At the turning base of a robot arm, a 4 mm cable lies coiled flat round the axis; one part must carry the turning half of that coil, and stop the axis at up to 40 N m soon after its ±165° of free travel. Heights rise from the drive's front face: the 40 mm output has three flats, 17.5 mm from the axis at 60°, 180° and 300°, from 9 to 14.5 mm; a 45.4 mm ring on it ends at 9.3, and the next link clamps down at 14.5 over 50 mm. The fixed housing reaches 4 mm out to 88 mm diameter and 8.5 inside 78 mm, with a lug between those diameters, 10° wide, at 0° and up to 8.5; the coil's fixed ledge starts at 98 mm diameter and height 10.6, its inner turn has a 30 mm radius and climbs inward to 14.5, and 1,200 are needed a year.

Both jobs fit one turned piece. A table 95 mm across lies level with the fixed ledge at 10.6 mm, and a 56 mm hub rises to 14.5, inside the coil's last turn. The next link clamps that hub on the ring below, and its bore has three flats that take the torque.

Under the table a 1 mm skirt hangs round the fixed lug. A finger inside it, 14° wide, stands opposite the lug at mid travel, so they meet after 180 − (10 + 14) / 2 = 168°. They overlap by 3.4 mm across and 4 mm in height: 40 N m at 42 mm is about 950 N, or 70 MPa. The alloy is 7075, which leaves reserve for a hard knock.

The table is only 1.3 mm thick, though besides the cable it takes the stop's load from the finger to the hub. There 40 N m shears it by 40,000 / (2π × 28² × 1.3), or about 6 MPa. The lug pushes 3.5 mm below the table's middle, and half of that 3.3 N m bends the rim and skirt on each side of the finger: on a section modulus of about 9 mm³ that is some 180 MPa, against a yield of about 500. The lug's track and the flats are milled, so their inner corners are rounded.

CAD program (CadQuery, mm):

```python
"""Stop arm. The cable coils on its table and round its hub. The finger in its skirt keeps a hand from winding the axis on until the cable tears. The next link clamps it on the ring below."""

import math
import cadquery as cq

LEAD = 0.3
PLANETS = 3
BEARING_D, FACE, FLAT_R = 40, 14.5, 17.5
STOP_STEP = (39, 4)
FINGER_R = 40.6
FINGER_ANGLE = 14
STOP_Z, TABLE_Z, TABLE_R, TABLE_HUB_R, SKIRT_WALL = 9.3, 10.6, 47.5, 28, 1  # the stop arm is the table on which the harness coils


def polar(r, angle):
    return r * math.cos(math.radians(angle)), r * math.sin(math.radians(angle))


def output_flats(play=0):
    """What lies beyond the three flats that drive the stop arm."""
    return (
        cq.Workplane("XY", origin=(0, 0, STOP_Z))
        .polarArray(FLAT_R + play + 5, 60, 360, PLANETS)
        .rect(10, BEARING_D)
        .extrude(top - STOP_Z)
    )


inside, hem, top = TABLE_R - SKIRT_WALL, STOP_STEP[1] + 0.5, FACE

table = (
    cq.Workplane("XY", origin=(0, 0, hem))
    .circle(TABLE_R)
    .extrude(TABLE_Z - hem)
    .faces(">Z")
    .edges()
    .chamfer(LEAD)
)
hub = (
    cq.Workplane("XY", origin=(0, 0, hem))
    .circle(TABLE_HUB_R)
    .extrude(top - hem)
    .faces(">Z")
    .edges()
    .chamfer(0.5)
)

# the lug runs here, from one side of the finger to the other
base = cq.Workplane("XY", origin=(0, 0, hem))
finger = (
    base.polyline([(0, 0), polar(2 * TABLE_R, 180 - FINGER_ANGLE / 2), polar(2 * TABLE_R, 180 + FINGER_ANGLE / 2)])
    .close()
    .extrude(STOP_Z - hem)
)
track = (
    base.circle(inside)
    .extrude(STOP_Z - hem)
    .cut(finger)
    .union(base.circle(FINGER_R).extrude(STOP_Z - hem))
    .edges("|Z")
    .filter(lambda e: e.Center().x < -FINGER_R)
    .fillet(2.1)
)

hole = (
    cq.Workplane("XY", origin=(0, 0, STOP_Z))
    .circle(BEARING_D / 2 + 0.5)
    .extrude(top - STOP_Z)
    .cut(output_flats(0.05))
    .edges("|Z")
    .filter(lambda e: abs(e.Center().y) > 1)
    .fillet(5.2)
)

result = table.union(hub).cut(track).cut(hole)
```
